A pool cleaner's top cover is held in front by a push button, which must let the cover snap shut and release it under a thumb. Measured forward and up from the wheel axle: the front panel is 2.5 mm thick with its outside at 114 mm radius, sunk by 1 mm round its opening, which is 52.4 mm wide, flat on top at +0.3 and curved down to −9.6. The cover's tongue comes down behind it, 16 wide and 2.4 thick, down to −6, inner face 102 forward, with a window 9.6 wide from −2.6 to +1.8. A post 87.5 forward has a 5.4 mm hole at −4.6. Between post and button sits a spring, 6.0 inside and 7.2 outside, 11.7 long at rest. Stops 95.7 forward limit the button's travel. Lifting the cleaner pulls the tongue up with 35 N. It works in chlorinated water and sun; 30,000 a year.

The button must hide in the panel, hold 35 N and spring back, so I mould it in acetal, which slides wet without grease. It must be a UV-stabilised copolymer, as plain acetal chalks and cracks in the sun. Its face follows the 114 mm barrel with about 0.3 mm of gap round it, and a flange behind the panel's lower edge keeps it from falling out.

Behind the face is a tray, open on top, into which the tongue drops. A tooth 9 wide and 1.7 long on the tray's rear wall reaches 1.4 mm into the window. Its sloping top lets the falling tongue push the button back; its flat underside holds. At the root it is 4 mm high: 35 × 1.0 / (9 × 4²/6) = 1.5 MPa. The 2 mm of travel draws it 0.6 mm clear of the tongue.

The travel is that short because the panel is only 2.5 mm thick. A tooth 3.2 mm long, right through the tongue, needs 3.5 mm: pressed home, the face then lies 1 mm behind the opening with only the loose stem to guide it, and can catch on the edge instead of springing back. The 1.7 mm tooth still holds 1.4 mm of the tongue, two pads 1.5 mm thick on the rear wall meet the stops after 2 mm, and the face stays 0.5 mm inside the opening.

A 5 mm stem carries the spring and runs in the post's hole. The opening under the tooth lets the mould form its underside without a side core.

The part in OpenSCAD (millimetres):

```openscad
// Latch button. The origin is in the wheel axle, forward is -y and up is +z.
// Its face lies in the panel's recess, 0.9 mm behind the raised edge of the cover above it, which meets a pool wall first.

$fn = 96;

WALL = 2.5;
RIB = 2;
DRAFT = 0.6;
GAP = 0.3;
BARREL_R = 114;
WAIST_X = 84;
WAIST_R = 93.5;
BUTTON_X = 26.5;
BUTTON_H = 9.3;
TONGUE_Y = -102;
TOOTH_W = 9;
TOOTH_Z = -2.5;
TOOTH_TOP = 1.5;
TOOTH_L = 1.7;
STEM_D = 5;
STEM_Z = -4.6;
STEM_END = -85;
// pads that meet the body's two stops after 2 mm of travel
PAD_X = 7.5;
PAD_W = 3;
PAD_T = 1.5;
PAD_Z = [-8, -1];
TRAY_Y = TONGUE_Y + GAP + WALL;
FAR = 200;
EPS = 0.1;

wall_y = TONGUE_Y + GAP;

function lean(length) = length * tan(DRAFT);

// Points of an arc that hangs below the x axis, from -half to half.
function bow(half, depth, steps = 64) =
    let (r = (half * half + depth * depth) / (2 * depth), a = asin(half / r))
    [for (k = [0 : steps]) let (t = a * (2 * k / steps - 1)) [r * sin(t), r - depth - r * cos(t)]];

// A box from z = start to z = end; its sides lean in by the draft angle.
module drafted(x0, x1, y0, y1, start, end) {
    l = lean(abs(end - start));
    levels = end > start ? [[start, 0], [end, l]] : [[end, l], [start, 0]];
    polyhedron(
        points = [
            for (e = levels)
                for (p = [[x0 + e[1], y0 + e[1]], [x1 - e[1], y0 + e[1]],
                          [x1 - e[1], y1 - e[1]], [x0 + e[1], y1 - e[1]]])
                    [p[0], p[1], e[0]]
        ],
        faces = [[0, 1, 2, 3], [4, 5, 1, 0], [7, 6, 5, 4], [5, 6, 2, 1], [6, 7, 3, 2], [7, 4, 0, 3]]
    );
}

// Extrudes a side view, drawn as (y, z), evenly about x = 0.
module side(width) {
    rotate([90, 0, 90]) linear_extrude(width, center = true) children();
}

// Extrudes a front view, drawn as (x, z), forward from y = start to y = end.
module front(start, end) {
    translate([0, start, 0]) rotate([90, 0, 0]) linear_extrude(start - end) children();
}

// The front sector of the body's round form, with the swelling in the middle.
module barrel(inset = 0) {
    rotate([0, 90, 0]) rotate(-100) rotate_extrude(angle = 20, $fn = 360)
        polygon([for (p = bow(WAIST_X, BARREL_R - WAIST_R)) [WAIST_R - inset - p[1], p[0]]]);
}

// Front view of the latch button: flat on top, an arc below.
module button_face() {
    offset(r = 1.3) offset(delta = -1.3) polygon(bow(BUTTON_X + 2.5, BUTTON_H));
}

module flange() {
    intersection() {
        drafted(-10, 10, -BARREL_R, -BARREL_R + 6, -BUTTON_H + 1.5, -BUTTON_H - 2.5);
        barrel(WALL);
    }
}

module shell() {
    intersection() {
        front(TRAY_Y + 1, -BARREL_R - 6) button_face();
        barrel();
        // the rear wall has draft both ways from the stem's middle
        side(FAR) polygon([
            [TRAY_Y, STEM_Z],
            [TRAY_Y - lean(10), STEM_Z + 10],
            [-FAR, STEM_Z + 10],
            [-FAR, STEM_Z - 10],
            [TRAY_Y - lean(10), STEM_Z - 10]
        ]);
    }
}

// The hollow behind the face, open at the top.
module hollow() {
    half = BUTTON_X - 3 * RIB;
    intersection() {
        front(TRAY_Y, -BARREL_R - 1)
            polygon(concat(bow(half, BUTTON_H - RIB), [[half, EPS], [-half, EPS]]));
        barrel(WALL + 0.2);
        side(FAR) polygon([
            [wall_y + lean(1), 1],
            [-FAR, 1],
            [-FAR, -BUTTON_H],
            [wall_y - lean(BUTTON_H), -BUTTON_H]
        ]);
    }
}

module tooth() {
    side(TOOTH_W) polygon([
        [wall_y + RIB, 0],
        [wall_y + 1, TOOTH_TOP],
        [wall_y, TOOTH_TOP],
        [wall_y - TOOTH_L, TOOTH_Z + 0.6],
        [wall_y - TOOTH_L, TOOTH_Z],
        [wall_y + 0.5, TOOTH_Z]
    ]);
}

module stem() {
    translate([0, 0, STEM_Z]) rotate([-90, 0, 0]) rotate_extrude() polygon([
        [0, TRAY_Y - 0.5],
        [STEM_D / 2, TRAY_Y - 0.5],
        [STEM_D / 2, STEM_END - 0.6],
        [STEM_D / 2 - 0.6, STEM_END],
        [0, STEM_END]
    ]);
}

union() {
    difference() {
        union() {
            shell();
            flange();
        }
        hollow();
        drafted(-TOOTH_W / 2 - 0.5, TOOTH_W / 2 + 0.5, wall_y - TOOTH_L - 0.6, wall_y + 0.15,
                -BUTTON_H - 1, TOOTH_Z);
    }
    tooth();
    stem();
    // the pads have draft both ways from the stem's middle, as the rear wall does
    for (x = [-PAD_X, PAD_X], end = PAD_Z)
        drafted(x - PAD_W / 2, x + PAD_W / 2, TRAY_Y - 0.5, TRAY_Y + PAD_T, STEM_Z, end);
}
```
